A small lever is wanted, 150 a year. In a meat slicer, a swinging gauge feels the surface of the meat, and this lever passes its angle to an 8 mm shaft that ends in a sensor.

The lever sits fast on the shaft, which runs on 4 mm beyond it and carries the gauge's ear in an 8.1 mm bore. A spring at the shaft's other end keeps the gauge pressed on the meat. The lever must drive through a 4 mm pin into a 4.1 mm hole in the gauge's ear, 18 mm from the shaft's axis, and the ear must pull off the pin sideways for washing. Between the shaft bearing's collar and the ear there are 6 mm, and the lever may touch both. It swings 45°. A fixed 6 mm pin crosses the same space 22 mm from the axis, 39° to one side of the lever's rest position and away from its swing.

The torque is at most 0.3 N m; hard pushes are caught elsewhere. Lost motion at the meat, 15 mm from the axis, should stay under 0.1 mm. Fat and wash water reach it.

Lost motion decides the fits. The ear's hole gives 0.1 mm of play at 18 mm, which is 0.1 × 15/18 = 0.08 mm at the meat. The ear's bore adds 0.1 mm on the shaft, and together they can give 0.18 mm or more, which is over the allowance. Only the spring, which presses the gauge one way, keeps this play from showing, so the lever itself must sit on the shaft without play. I give it a bore of 8.02 mm and a 2.5 mm cross hole for a spring pin through lever and shaft.

The blank is laser-cut from 6 mm stainless 304, which fills the space between collar and ear, and its holes are drilled. The bore and the drive pin's hole are then reamed, since a drill alone cuts too wide for either fit. The 4 mm drive pin is pressed into the lever, so the ear stays a plain hole that slides off.

Around the shaft the lever is 18 mm wide, leaving 5 mm of metal beside the bore. It tapers to 9 mm at the drive pin, with 2.5 mm around it. The pin carries only 0.3/0.018 = 17 N. The narrow arm clears the fixed pin by about 6 mm at rest and then swings away from it.

The part in CadQuery (millimetres):

```python
"""Gauge crank."""

import cadquery as cq

CRANK_R = 18
LEVER_HALF = 4.5

length = CRANK_R

half = LEVER_HALF
part = (
    cq.Workplane("XY")
    .moveTo(0, -9)
    .lineTo(7, -9)
    .lineTo(13, -half)
    .lineTo(length, -half)
    .threePointArc((length + half, 0), (length, half))
    .lineTo(13, half)
    .lineTo(7, 9)
    .lineTo(0, 9)
    .threePointArc((-9, 0), (0, -9))
    .close()
    .extrude(6)
)
part = part.faces(">Z").workplane(origin=(0, 0, 0)).hole(8.02)
part = part.faces(">Z").workplane(origin=(length, 0, 0)).hole(4)
part = part.cut(cq.Workplane("XZ", origin=(0, 9, 3)).circle(2.5 / 2).extrude(18))

result = part
```
